A soft PVC hose, 12 mm outside, carries cleaner along the outside of a parts washer's basin. A cable tie 4.8 mm wide holds it at two places, one under the floor and one on the rear wall. We need the anchor for that tie, 6,000 a year.

The basin is 1.5 mm mild steel sheet, coated after everything is fixed to it. It holds liquid at both places, so it can't be pierced there. Centred on the hose's line, the sheet is flat for 20 mm across the hose and 80 mm along it.

On the rear wall, just above the anchor, the edge of the open lid hangs 26 mm off the sheet and must not touch the hose. The full hose weighs about 1 N. Cleaner drips on the anchor, and the hose must not chafe on it.

The basin can't be pierced, so the tie needs a tunnel on its surface. A strip of 0.8 mm DC01, laser cut and bent, gives one and can be spot welded to the steel basin.

The strip lies along the hose. Its feet are in line with the hose, so both sides of the tunnel stay open for the tie. The tunnel is 11.2 mm wide and 3.5 mm high, ample for a 4.8 mm tie. At 10 mm the strip is narrower than the hose, and the tie runs straight down past its edges.

Each foot has nearly 13 mm of flat for the weld. The whole piece is 40 mm long, half of the flat length available.

The low bridge puts the hose's outer side 3.5 + 0.8 + 12 = 16.3 mm off the sheet, well inside the lid's edge at 26 mm. Tumbling breaks the edges where the hose lies, and powder coat covers them with the basin.

The part in FreeCAD (millimetres):

```python
"""Tie bridge."""

import FreeCAD as App
import Part
from FreeCAD import Vector

TIE_T, TIE_W, TIE_L, TIE_SPAN, TIE_GAP = 0.8, 10, 40, 12, 3.5  # bridge for a cable tie 4.8 wide

low, high = TIE_T / 2, TIE_GAP + TIE_T / 2
y_in, y_out = (TIE_SPAN - TIE_T) / 2, (TIE_SPAN + TIE_T) / 2  # faces of the upright
half = [
    (y_out, TIE_GAP + TIE_T),
    (y_out, TIE_T),
    (TIE_L / 2, TIE_T),
    (TIE_L / 2, 0),
    (y_in, 0),
    (y_in, TIE_GAP),
]
outline = half + [(-y, z) for y, z in half[::-1]]
points = [Vector(-TIE_W / 2, y, z) for y, z in outline]
bridge = Part.Face(Part.makePolygon(points + points[:1])).extrude(Vector(TIE_W, 0, 0))


def bend_edges(shape, inside):
    """Edges along x at the bends, on their inside or their outside."""
    return [
        e for e in shape.Edges
        if e.BoundBox.XLength > TIE_W / 2
        and abs(e.CenterOfMass.y) < TIE_L / 2 - 0.01
        and (low < e.CenterOfMass.z < high) == inside
    ]


# inside radius TIE_T
bridge = bridge.makeFillet(TIE_T, bend_edges(bridge, True))
bridge = bridge.makeFillet(2 * TIE_T, bend_edges(bridge, False))

result = bridge
Part.show(result)
```
